- Output plate of a robot joint: turns the next link of the arm. Datum: its outer face and the joint's axis.
- Behind it, 7 mm deep, lies the 3 mm nylon rim of a strain wave gear's cup, with a 44 mm bore to be centred. Under that is a bearing ring with six M3 threads, 33.25 mm from the axis, every 60 degrees from 30.
- The rim has six 4 mm slots for dowels on the same circle, every 60 degrees from 15.
- In front, the next link has a 58.3 mm recess, three M5 screws 37.5 mm from the axis at 60, 180 and 300 degrees that reach in 6 mm, and a slot for a 6 mm dowel at 0.
- It turns in a fixed 91 mm bore, and sand must stay out there.
- A 9 mm cable tube is held on the axis.
- Peak torque 50 N m.
- Three a year.

Torque arrives through soft nylon and leaves through three screws, so I treat the two sides differently.

On the gear's side six dowels share it: 50 / (6 x 0.03325) = 250 N each, low enough for a 3 mm nylon rim. A ring 44 mm across stands 3 mm out of the back and centres the cup, so the dowels needn't. The M3 heads are sunk 3.2 mm, below the face that the link covers.

On the link's side three M5 at 4 kN hold 3 x 4,000 x 0.15 x 0.0375 = 67 N m by friction, and a 6 mm dowel sets the angle. The plate is 7 mm thick there, enough for 6 mm of thread. A 58 mm spigot, 3 mm high, centres the link.

It is turned from 6061 to 90.4 mm, so it runs 0.3 mm clear of the bore. A groove 3 mm wide and 2.3 deep holds a greased 3 mm felt strip, squeezed to 2.6, against the sand.

The model, in OpenSCAD:

```openscad
// Large flange.

$fn = 96;
eps = 0.01;

CLEARANCE = 3.4;  // M3
REAM_STOCK = 0.2;
LINK_SCREWS = [60, 180, 300];
TIE_SCREWS = [30:60:330];
SPIGOT = 3;
FLANGE = -7;
RIM = -10;

pocket = 45.5;
rim_screw = 33.25;
cup = 29;
pilot = 29;
link = 37.5;
screw_d = 5;
dowel_d = 6;
rim_dowels = [15:60:315];

CABLE_TUBE = 9;
FLANGE_GAP = 0.3;
FELT = 3;  // the felt is squeezed from 3 to 2.6
FELT_GROOVE = 2.3;
FELT_LOW = -5.2;

DOWEL_DEPTH = 6;
HEAD_SINK = 3.2;
HEAD_BORE = 6;
GEAR_DOWEL = 4;

hole = CABLE_TUBE / 2 + 0.05;
spigot = cup - 7;
rim = pocket - FLANGE_GAP;
felt_seat = rim - FELT_GROOVE;

module around(r, angles) {
    for (a = angles) rotate([0, 0, a]) translate([r, 0, 0]) children();
}

// Goes down from the flange's top face.
module bore(d, depth) {
    translate([0, 0, -depth]) cylinder(d = d, h = depth + eps);
}

// Reamed as deep as the pin goes, and drilled further.
module dowel_hole(d, depth, drilled) {
    bore(d, depth);
    bore(d - REAM_STOCK, drilled);
}

function xy(p) = [p[0], p[1]];
function toward(p, q, d) = p + (q - p) * d / norm(q - p);

// A profile whose corners [r, z, chamfer] are chamfered.
function broken(points) = let (n = len(points)) [
    for (k = [0:n - 1])
        let (p = points[k], before = points[(k + n - 1) % n], after = points[(k + 1) % n])
        each len(p) < 3 ? [xy(p)] : [
            toward(xy(p), xy(before), p[2]),
            toward(xy(p), xy(after), p[2])
        ]
];

// The flange holds the cable tube.
flange_profile = [
    [hole, SPIGOT, 0.4],
    [hole, -SPIGOT],
    [spigot - 2.5, -SPIGOT],
    [spigot - 2.5, RIM],
    [spigot, RIM, 0.4],
    [spigot, FLANGE],
    [rim, FLANGE, 0.4],
    [rim, 0, 0.4],
    [pilot, 0],
    [pilot, SPIGOT, 0.5]
];

module flange() {
    through = -FLANGE + eps;

    difference() {
        rotate_extrude($fn = 240) difference() {
            polygon(broken(flange_profile));
            translate([felt_seat, FELT_LOW]) square([pocket - felt_seat, FELT]);
        }
        around(rim_screw, TIE_SCREWS) {
            bore(CLEARANCE, through);
            bore(HEAD_BORE, HEAD_SINK);
        }
        around(rim_screw, rim_dowels) bore(GEAR_DOWEL, through);
        around(link, LINK_SCREWS) bore(screw_d, through);
        around(link, [0]) dowel_hole(dowel_d, DOWEL_DEPTH, through);
    }
}

flange();
```
